A steriliser door is held shut by an 18 mm bolt that slides into this part and pulls it forward with 7.1 kN; 2,000 a year. With x and z from the chamber's axis and y forward from the mounting face, the bolt lies at y 56, z 0, its tip, tapered over the last 8 mm, moves from x 164.5 to 189.5, and there it presses a switch whose plunger starts at x 187.8 and whose plate screws on at y 46.85 with M3 at x 197, z -32.8 and -24.8. From behind come M10 screws at x 184.5, z ±28, 4 mm dowels at x 198.5, z ±18, standing out 8 mm, and a 5 mm locking pin at x 180, z 0; from above comes a solenoid's 5 mm pin at x 179, y 56, its foot at z 37 on M3 screws at x 179 and 191, y 38. The room runs from x 171 at the mounting face, and x 172 at y 80, to x 207, and forward to y 80.

The bolt pulls with 7.1 kN on a small block full of holes in several directions, so I mill it from C45 flat bar and plate it. The block is 32 wide, 74 high and 72 mm deep.

The front part is cut back to a wall 15 mm thick, from x 172.5 to 187.5. The bolt passes right through it and reaches the switch, whose plate sits on the step at y 46.85. In front of the 18.2 mm bore 6.9 mm of steel remains. The bolt bears on it only between the lead-in and its own taper, from x 174 to 181.5. Taken as a short beam of those 7.5 mm alone, built in at both sides of the bore, it sees 7,100 × 18.2 / 8 / 59.5 = 271 MPa. Normalised C45 of this thickness yields at about 305 MPa, so it holds, but with only 12% to spare; the rest of the wall, left out here, helps. A 1.5 mm lead-in guides the bolt's nose.

Two M10 threads, 19 mm deep, hold the block, and two dowel holes place it. The locking pin's 5.2 mm hole runs from the mounting face into the bore, and the solenoid pin's 5.3 mm hole comes down from the top. The height of 74 mm puts the solenoid's foot at z 37.

The model, in build123d:

```python
"""Lock seat. The mounting face is at y 0 and forward is -y, so the brief's y 56 is -56 here."""

from build123d import *

BOLT_Y = -56
BOLT_TIP = 164.5
THROW = 12.5
SWITCH = (27.8, 15.9, 10.3)
SWITCH_PIN = (6.3, 10.75)
SWITCH_PRESS = 1.7
SWITCH_PLATE_T, SWITCH_SLOTS = 4, [(x, 1.5) for x in (-26.5, -18.5)]  # the switch is set on these
LIMIT_X, LIMIT_Y, LIMIT_Z = BOLT_TIP + 2 * THROW - SWITCH_PRESS + SWITCH_PIN[1], BOLT_Y + SWITCH[2] / 2, -SWITCH_PIN[0]
SEAT_X, SEAT_W, SEAT_H, SEAT_L, SEAT_STEP = 172.5, 32, 74, 72, (15, LIMIT_Y + SWITCH_PLATE_T)
SEAT_SCREWS, SEAT_BORE, SEAT_BORE_L = [(SEAT_X + 12, z) for z in (-28, 28)], 18.2, 16
SEAT_TAPPED = [(LIMIT_X - y, SEAT_STEP[1], LIMIT_Z + x) for x, y in SWITCH_SLOTS]
DOWEL = (4, 24)
SEAT_DOWELS = [(SEAT_X + 26, z) for z in (-18, 18)]
LOCK_X = 180
LOCK_PIN = 5
SOLENOID_X = 179
SOLENOID_PIN = 5
SOLENOID_HOLES = [(x, 18) for x in (0, 12)]
LOW = (Align.CENTER, Align.CENTER, Align.MIN)
CUT = Mode.SUBTRACT
X, Y, Z = Vector(1, 0, 0), Vector(0, 1, 0), Vector(0, 0, 1)


def on(at, z, x=None):
    """The place at a point, with its z axis along z."""
    return Plane(at, x_dir=x, z_dir=z).location


def block(xs, ys, zs, mode=Mode.ADD):
    with Locations((min(xs), min(ys), min(zs))):
        Box(*(abs(b - a) for a, b in (xs, ys, zs)), align=Align.MIN, mode=mode)


def rods(d, length, way, places, mode=Mode.ADD):
    with Locations(*[on(p, way) for p in places]):
        Cylinder(d / 2, length, align=LOW, mode=mode)


def holes(d, depth, way, places):
    rods(d, depth, way, places, CUT)


def drilled(d, depth, way, places, thread=None):
    """Blind holes that end in the drill's point; thread: its diameter and depth."""
    holes(d, depth, way, places)
    with Locations(*[on(Vector(p) + way * depth, way) for p in places]):
        Cone(d / 2, 0, 0.3 * d, align=LOW, mode=CUT)
    if thread:
        holes(*thread, way, places)


def standing(at, spots):
    """Where the spots of a unit that stands at a place lie."""
    return [tuple(Vector(at) + Vector(s))[:2] for s in spots]


with BuildPart() as seat:
    block((SEAT_X, SEAT_X + SEAT_W), (-SEAT_L, 0), (-SEAT_H / 2, SEAT_H / 2))
    block((SEAT_X + SEAT_STEP[0], SEAT_X + SEAT_W), (-SEAT_L, SEAT_STEP[1]), (-SEAT_H / 2, SEAT_H / 2), CUT)
    holes(SEAT_BORE, SEAT_BORE_L, X, [(SEAT_X, BOLT_Y, 0)])
    with Locations(on((SEAT_X, BOLT_Y, 0), X)):
        Cone(SEAT_BORE / 2 + 1.5, SEAT_BORE / 2, 1.5, align=LOW, mode=CUT)  # lead-in
    holes(LOCK_PIN + 0.2, -BOLT_Y, -Y, [(LOCK_X, 0, 0)])
    drilled(8.5, 24, -Y, [(x, 0, z) for x, z in SEAT_SCREWS], (10, 19))
    drilled(DOWEL[0] - 0.2, 11, -Y, [(x, 0, z) for x, z in SEAT_DOWELS], (DOWEL[0] + 0.02, 9))
    drilled(2.5, 9, Y, SEAT_TAPPED, (3, 7))
    holes(SOLENOID_PIN + 0.3, SEAT_H / 2, Z, [(SOLENOID_X, BOLT_Y, 0)])
    drilled(2.5, 9, -Z, [(*p, SEAT_H / 2) for p in standing((SOLENOID_X, BOLT_Y), SOLENOID_HOLES)], (3, 7))

result = seat.part
```
